Two hinged metal covers of a cable jack must lock when squeezed shut, reopen by hand, and be earthed to the jack's body. This piece does all three. Origin: cable axis, y from the jack's front, z up, mm.

1. It sits in the lower cover on a floor at z -9.6, with 1.3 pegs at x ±3.5, y 25.5. In front of it, a cam on each side wall of that cover ends near y 24; a loaded hook can lean on it.
2. The upper cover has a tail on each side, y 29.1 to 30.8, inner face x ±6.15. A nib on each reaches in to x ±5.55, top z -3.35. Ramps below the nibs start at x ±6.75, z -6.6.
3. Hold about 16 N between the covers.
4. Fingers can reach only behind the tails. The lower cover stops inward movement at x ±4.65.
5. The body's underside is at z -8, ending at y 17.5, with 8.6 free between its webs. Keep pressing on it.
6. Yearly need: 500,000, for indoor use.

Locking calls for a spring that bends 0.6 mm and more in a very short height, so I use 0.3 strip of 301 spring steel, stamped and nickel plated for contact.

Two hooks rise from a flat base. Free, their outer faces are at x ±6.35, so the tails hold them 0.2 inward and contact is constant. Each must then move 0.6 inward to clear its nib. The level lower edge sits 0.15 above the nib and runs from y 28.7 to 31.4, so some rocking of the covers doesn't lose the catch.

Spurs reach y 33.6, behind the tails, where two fingers can pinch them. I expect about 3 N on each, to be tested.

A tongue 7.8 wide runs forward and is bent about 0.28 by the body's underside: its free crest is at z -7.72, as the bend rounds off the sharp corner to which the program's 0.35 is set. The inside bend radius is 1.2, four times the thickness. Holes of 1.4 fit the pegs.

The part in FreeCAD (millimetres):

```python
"""Latch clip. Its two hooks press outward on the upper jaw's tails and catch on their nibs; pinching the spurs frees them."""

import FreeCAD as App
import Part
from FreeCAD import Vector

PLAY = 0.05
LENGTH = 36
FACE_H = 16
JAW_W = 14.8
JAW_WALL = 0.8
JAW_BOTTOM = 10.4
SEAM_END = 27.2
CAM_END = 24
SPUR_Y, SPUR_Z, SPUR_ROOT = 34.2, -1.5, 31.6
CLIP_T, CLIP_R, CLIP_Y, CLIP_END, CLIP_FLOOR = 0.3, 1.2, CAM_END + 0.2, 26.6, JAW_WALL - JAW_BOTTOM
HOOK_X = 6.35
HOOK_Y = 28
HOOK_Z = -3.2
FINGER_W, FINGER_BEND, FINGER_Y, FINGER_TIP, FINGER_PRELOAD = 7.8, 23.2, 16.9, (15.9, -8.2), 0.35
PEG_HOLE = 1.4
PEGS_AT = [(s * 3.5, 25.5) for s in (-1, 1)]


def across(y):
    """The plane across the plug's axis at y; its normal points to the front."""
    return App.Placement(Vector(0, y, 0), App.Rotation(Vector(1, 0, 0), 90))


def outline(plane, width, *points):
    """A plate through the points (u, v) or (u, v, corner radius), its width centred on the plane."""
    corners = [Vector(p[0], p[1], -width / 2) for p in points]
    face = Part.Face(Part.makePolygon(corners + corners[:1]))
    plate = face.extrude(Vector(0, 0, width))
    for u, v, r in (p for p in points if len(p) == 3):
        corner = Vector(u, v, 0)
        edge = min(plate.Edges, key=lambda e: e.CenterOfMass.distanceToPoint(corner))
        plate = plate.makeFillet(r, [edge])
    plate.Placement = plane
    return plate


def strip(plane, points, thickness, radius, width):
    """A strip along a middle line in the plane, bent at that inside radius."""
    line = [Vector(u, v, 0) for u, v in points]
    ways = [(b - a).normalize() for a, b in zip(line, line[1:])]
    left, right = [], []
    for p, a, b in zip(line, ways[:1] + ways, ways + ways[-1:]):
        # from the middle line to the mitred corner on its left
        step = Vector(-a.y - b.y, a.x + b.x, 0) * (thickness / 2 / (1 + a.dot(b)))
        if a is b:  # an end of the strip
            radii = (), ()
        elif a.cross(b).z > 0:
            radii = (radius,), (radius + thickness,)
        else:
            radii = (radius + thickness,), (radius,)
        left.append((p.x + step.x, p.y + step.y) + radii[0])
        right.append((p.x - step.x, p.y - step.y) + radii[1])
    return outline(plane, width, *left, *right[::-1])


def hook_line():
    """The clip's middle line as (x, z), from its centre to the top of a hook."""
    return [(0, CLIP_FLOOR + CLIP_T / 2), (HOOK_X - CLIP_T / 2, CLIP_FLOOR + CLIP_T / 2), (HOOK_X - CLIP_T / 2, SPUR_Z)]


def hook_outline():
    """A hook as (y, z), from the back of its foot to the front. Its level edge lies over a nib however the jaws rock, and its front leans on the cam."""
    return [(CLIP_END, CLIP_FLOOR + CLIP_R + 2 * CLIP_T, 1), (HOOK_Y, HOOK_Z, 1), (SPUR_ROOT, HOOK_Z, 0.5), (SPUR_Y, SPUR_Z, 0.25), (CAM_END + PLAY, SPUR_Z, 0.4)]


def finger_line():
    """The earth finger's free middle line as (y, z); it presses on the body's underside and screens the gap there."""
    return [(CLIP_Y, CLIP_FLOOR + CLIP_T / 2), (FINGER_BEND, CLIP_FLOOR + CLIP_T / 2), (FINGER_Y, FINGER_PRELOAD - FACE_H / 2 - CLIP_T / 2), FINGER_TIP]


side = App.Placement(Vector(0, 0, 0), App.Rotation(Vector(1, 1, 1), 120))

clip = strip(across(SEAM_END), [(-x, z) for x, z in hook_line()[:0:-1]] + hook_line()[1:], CLIP_T, CLIP_R, LENGTH)
clip = clip.common(
    outline(side, 2 * JAW_W, (CLIP_END, CLIP_FLOOR), *hook_outline(), (CLIP_Y, hook_outline()[0][1]), (CLIP_Y, CLIP_FLOOR))
)
clip = clip.fuse(strip(side, finger_line(), CLIP_T, CLIP_R, FINGER_W)).removeSplitter()

pegs = [Part.makeCylinder(PEG_HOLE / 2, CLIP_T, Vector(x, y, CLIP_FLOOR)) for x, y in PEGS_AT]
clip = clip.cut(pegs).removeSplitter()

result = clip
Part.show(result)
```
